- One on each side guides a sheet-metal tray of test tubes in and out of an instrument, and leads static charge from the tray to the earthed base.
- Datum: on the base plate at mid-length, 10 mm inside the tray's outer side; x outward, y along the travel, z up.
- Tray: underside at z = 6; side wall 1.5 mm thick, outer face at x = 10, top at z = 46. It must come right out.
- Room: a wall at x = 14; y from -182 to 184.
- Base: 1.5 mm steel sheet, painted, with holes for M4 x 6 screws from below at x = 0, y = ±150.
- A bought ball catch, 5 mm across and 5.5 mm long, stands on the base at x = 0, y = 0 and acts on the tray's floor.
- Load: the full tray weighs 39 N. Drawn out 300 mm and let go, it tips, and its side walls push up with 39 x 139 / 57 = 95 N, 48 N a side. Further out, the hand carries it.
- Solvent drips.
- 1,600 a year.

Everything the tray slides on runs straight along its travel, so one extruded section does the guiding. Dissipative PP takes charge off the tray, which slides on it without grease. The runner lies on the base's paint, and plain screw heads would bear on paint too, so that charge might stay on the tray, close to solvent. A toothed washer for M4, 0.5 mm thick, therefore goes under the head of each screw and bites through the paint to the steel. Charge passes from the runner through metal insert, screw and washer into the base. The screw still reaches 6 - 1.5 - 0.5 = 4 mm into its insert.

- **Floor:** 6 mm thick, which sets the tray's height and gives depth for threaded inserts in two 5 mm holes.
- **Side:** a 3 mm wall, 0.3 mm from the tray.
- **Lip:** it reaches 4.8 mm inward, 0.4 mm above the tray's side wall, and keeps a drawn-out tray from tipping. Taking 48 N over 20 mm of length, the wall bends with 48 x 3.3 / (20 x 3² / 6) = 5.3 MPa.
- **Catch:** a drilled hole of 4.85 mm holds the 5 mm sleeve by its tightness. The sleeve ends 0.5 mm below the sliding face, so only the ball meets the tray.

The length is 356 mm. All holes lie symmetrically about the middle, so the same part, turned round, serves the other side.

CAD program (OpenSCAD, mm):

```openscad
// Runner.

$fn = 96;

eps = 0.01;

TRAY_H = 43;
RUNNER_T = 6;
RUNNER_L = 356;
RUNNER_SCREWS = [-150, 150];  // a toothed washer under each head earths the runner through the base's paint
CATCH_SEAT = 4.85;

LIP_Z = RUNNER_T + TRAY_H - 2.6;  // a lip over the tray's wall keeps it level when it is drawn out
RUNNER_SECTION = [
    [-7, 0], [13.3, 0], [13.3, LIP_Z + 3], [5.5, LIP_Z + 3],
    [5.5, LIP_Z], [10.3, LIP_Z], [10.3, RUNNER_T], [-7, RUNNER_T]
];

module hole(d) {
    translate([0, 0, -eps])
        cylinder(d = d, h = RUNNER_T + 2 * eps);
}

difference() {
    rotate([90, 0, 0])
        linear_extrude(height = RUNNER_L, center = true)
            polygon(RUNNER_SECTION);

    for (y = RUNNER_SCREWS)
        translate([0, y, 0])
            hole(5);

    hole(CATCH_SEAT);
}
```
